Patients sit on a four-legged stool while a powered walking frame is put on them. Design its leg.

- The seat's underside is 454 mm above the floor.
- A bought levelling foot, offered in many sizes and fittings, adds 20 mm below the leg.
- At the top, the leg stands against a steel angle and is held by two M6 bolts right through it, 45 and 72 mm below the seat. Spacer sleeves on the bolts can take their clamping.
- Load: patient and device weigh about 1,270 N, and two legs may carry it all when he lands on an edge: 640 N each. Allow a sideways push of 150 N at the foot at the same time.
- Clinic floors are mopped with disinfectant.
- 240 a year.

Bending decides this leg, not weight: 640 N on the tube's 181 mm² is under 4 MPa. The sideways push acts 382 mm below the lower bolt and gives 57 N m there.

A round tube of 40 × 1.5 mm, less the two bolt holes, has a section modulus of about 1,330 mm³, so the stress is 43 MPa. Even three times that at the hole's edge stays below the 235 MPa yield of plain mild steel. Levelling feet are sold for this size.

The tube is sawn to 434 mm, which with the 20 mm foot gives the seat its height. Both cross holes are drilled through in a jig, 45 and 72 mm from the top. At 6.3 mm they fit the M6 bolts closely, which keeps the stool from rocking. Powder coating protects the steel from wet floors.

CAD program (CadQuery, mm):

```python
"""Stool leg."""

import cadquery as cq

SEAT_TOP = 491
BOARD_PLY = 12
CUSHION_T = 24
SEAT_COVER_T = 1
STOOL_LEG_D = 40
STOOL_LEG_WALL = 1.5
GLIDE_H = 20
SEAT_UNDER = SEAT_TOP - SEAT_COVER_T - CUSHION_T - BOARD_PLY
LEG_BOLTS = (45, 72)
LEG_HOLE = 6.3


def make_stool_leg():
    leg = (
        cq.Workplane("XY")
        .circle(STOOL_LEG_D / 2)
        .circle(STOOL_LEG_D / 2 - STOOL_LEG_WALL)
        .extrude(GLIDE_H - SEAT_UNDER)
    )
    holes = (
        cq.Workplane("YZ")
        .pushPoints([(0, -z) for z in LEG_BOLTS])
        .circle(LEG_HOLE / 2)
        .extrude(STOOL_LEG_D, both=True)
    )
    return leg.cut(holes)


result = make_stool_leg()
```
